- End support for four tool shelves, one above the other, on a steel deck that travels with a machine column.
- Shelf tops lie 1,052, 1,642, 2,202 and 2,612 mm above the deck.
- Each shelf is an angle of 12 mm plate, 163 mm deep, with a rear leg hanging 120 mm down (280 mm on the top one). Its square-cut end must be held along both plate and leg.
- The shelves hold 84 tools of 35 kg. A separate middle support takes most of that, and about 6 kN comes down at each end.
- The deck starts and stops from 20 m/min, so the rack must not sway.
- One design should serve both ends. Needed: 24 a year.

Strength is easy here: 6 kN on about 2,700 mm2 of steel is 2 N/mm2. Sway and a good face for the shelf ends decide the shape.

The post is a folded section in 5 mm mild steel S235, laser-cut, bent twice and welded to the deck. It is 2,972 mm high.

Its web is 310 mm wide, so all but the front 10 mm of the shelf profile butts flat against it and can be welded there. That width also gives it a broad foot across the aisle.

Along the shelves, stiffness comes from the two flanges, which point away from them. One is 200 mm deep and does most of the work. The other, 40 mm, stiffens the web's free edge.

Turned half round, the same piece stands at the other end, so there is no left and right version.

The part in FreeCAD (millimetres):

```python
"""Outer rack post."""

import FreeCAD as App
import Part
from FreeCAD import Vector

SLIDE_TOP = 1100
DECK_BEAM = (100, 150, 12.5)
JOIST = (60, 120, 4)
DECK_T = 8
JOIST_Z = SLIDE_TOP + DECK_BEAM[1]
DECK_Z = JOIST_Z + JOIST[1] + DECK_T
RACK_POST = (310, 200)
RACK_POSTS = {"Outer rack post": 4350, "Inner rack post": 3850}


def bend(shape, corners, radius):
    """Round the upright edges that stand on the corners (x, y)."""
    edges = [
        e for e in shape.Edges
        if e.BoundBox.ZLength > 1
        and any(abs(e.CenterOfMass.x - x) < 0.01 and abs(e.CenterOfMass.y - y) < 0.01 for x, y in corners)
    ]
    return shape.makeFillet(radius, edges)


name = "Outer rack post"

half, deep = RACK_POST[0] / 2, RACK_POST[1]
t = 5
radius = 1.5 * t  # inside the bends

near = [(half, -40), (half, 0), (-half, 0), (-half, -deep)]
far = [(half - t, -40), (half - t, -t), (-half + t, -t), (-half + t, -deep)]
points = [Vector(x, y, 0) for x, y in near + far[::-1]]
section = Part.Face(Part.makePolygon(points + points[:1]))

post = section.extrude(Vector(0, 0, RACK_POSTS[name] - DECK_Z))
post = bend(post, near[1:3], radius + t)
post = bend(post, far[1:3], radius)

result = post
Part.show(result)
```
